A toothed belt drives a flail rotor inside an armoured side case. This cover closes the case's front opening.

Datum: the rotor's axis. Coordinates (rearward, up), mm.

- The opening is drawn tight round two circles: radius 162 at (0, 0) and radius 112 at (668, 67).
- M10 threads in the case: (12, 177), (337, 186), (665, 199), (800, 77), (-175, -28).
- The lower long edge is kept free for whatever carries the cover when it is open.
- A neighbouring guard begins 888 behind the datum.
- It meets stones, soil and mine fragments at close range, and must hold back a broken belt.
- A crew of two opens it in the field and should not have to carry it.

Made for ten machines a year, two on each.

Close to the flail only armour lasts, so the cover is wear plate of 450 HB, 10 thick and laser-cut flat.

Its outline repeats the opening's on larger circles, 192 and 150. That laps 30 over the case at the front and 38 at the rear. The front holes, 11 in diameter, lie about half way across that lap, with some 15 from centre to edge. The cover ends 818 behind the rotor's axis, 70 short of the guard.

All five screws lie along the top and round the two ends. The straight lower edge is left for hinges, so the cover swings down once the screws are out. It weighs about 25 kg, which is too much to hold by hand while looking for a thread.

There are no folds or stiffeners: the case backs the plate all round, and a flat piece can be straightened cold in a press after a hit. A sledgehammer won't do it, as plate this hard springs back.

CAD program (OpenSCAD, mm):

```openscad
// Flail cover. x points rearward and y up; the origin lies 1258 behind and 543 below the rotor's axis, which is FLAIL.

$fn = 360;

ARMOUR = 10; // doors, covers and upper hull
CLEAR_10 = 11;
FLAIL = [-1258, 543];
FLAIL_COVER = [[FLAIL.x, FLAIL.y, 192], [-590, 610, 150]];
FLAIL_COVER_BOLTS = [[-1246, 720], [-921, 729], [-593, 742], [-458, 620], [-1433, 515]];

// The outline that is drawn tight round circles [x, y, r].
module around(circles) {
    hull()
        for (c = circles)
            translate([c[0], c[1]])
                circle(r = c[2]);
}

module holes(places, diameter) {
    for (place = places)
        translate(place)
            circle(d = diameter);
}

linear_extrude(height = ARMOUR)
    difference() {
        around(FLAIL_COVER);
        holes(FLAIL_COVER_BOLTS, CLEAR_10);
    }
```
